- A robot arm's shoulder motor sits inside a drum of printed resin. This piece lies between the motor's face and the drum's flat wall, and must spread the motor's torque and heat over that wall.
- Datum: motor axis (0, 0); y runs up the arm; motor's face at z 0, wall beyond.
- Motor: M2 threads 6 mm deep at (±10, 10) and (±10, 26). Its Ø20 horn turns and passes through to the outside. The screws are driven from outside, through holes of Ø4.8 in the wall.
- Wall: from z 1 to z 3, flat within R33 of the axis, and up the arm between x −32 and 4 as far as a lead clip at y 47.
- A resin pillar of Ø9.6 stands at (26, −16).
- Load: 4.9 N m at stall; about 4.4 W of heat while holding.
- 300 a year.

Heat and torque both ask for a large, thin metal sheet. Aluminium 6061-T6 conducts well, and a flat outline is quick to laser-cut. The motor's holes are then drilled and countersunk in one jig.

The plate is 2 mm thick, which leaves 1 mm of resin outside it when it is bonded into the wall. A disc of 31.5 mm radius uses nearly all the flat. A tongue up to y 45 adds area for heat and stops short of the lead clip. At stall the disc's bond sees 4,900 × 31.5 / 1.53 million = 0.1 MPa in shear.

A round bite in the rim fits the pillar and sets the plate's angle. The middle hole is 21 mm, 0.5 mm clear of the horn all round. The four 2.4 mm holes are countersunk to 4.5 mm on the wall's side, so the heads stay flush. M2 × 6 screws then reach 4 mm into the motor.

CAD program (OpenSCAD, mm):

```openscad
// Servo plate. Carries the shoulder's servo, and spreads its torque and its heat over the drum's wall. The servo's side is on z = 0.

$fn = 96;

UPPER_SCREWS = [[26, -16], [-36, 88], [8, 43], [-36, 5]];
BOSS_D = 8;
M2 = [2.4, 4.2, 3, 3];
SINK_D = 4.5;  // ISO 10642 M2
SERVO_HOLES = [for (x = [10, 26], y = [-10, 10]) [x, y]];
HORN_D = 20;
// the aluminium plate under the shoulder's servo
PLATE_R = 31.5;
PLATE_T = 2;
PLATE_TONGUE = [[-30, 2], [0, 45]];
DRUM_SERVO_HOLES = [for (p = SERVO_HOLES) [p[1], p[0]]];
eps = 0.01;


module countersink(face, through, hole = M2[0], head = SINK_D) {
    lead = (head - hole) / 2;
    translate([0, 0, through - eps])
        cylinder(d = hole, h = face - through + 2 * eps);
    translate([0, 0, face - lead])
        cylinder(r1 = hole / 2, r2 = head / 2 + eps, h = lead + eps);
}

module patch(us, vs, r) {
    translate([us[0], vs[0]])
        offset(r = r) offset(delta = -r)
            square([us[1] - us[0], vs[1] - vs[0]]);
}

module plate_outline() {
    difference() {
        union() {
            circle(PLATE_R, $fn = 192);
            patch(PLATE_TONGUE[0], PLATE_TONGUE[1], 4);
        }
        translate(UPPER_SCREWS[0])  // this boss clocks it
            circle(BOSS_D / 2 + 1);
    }
}


difference() {
    linear_extrude(PLATE_T) plate_outline();
    translate([0, 0, -eps])
        cylinder(d = HORN_D + 1, h = PLATE_T + 2 * eps);
    for (p = DRUM_SERVO_HOLES)
        translate(p) countersink(PLATE_T, 0);
}
```
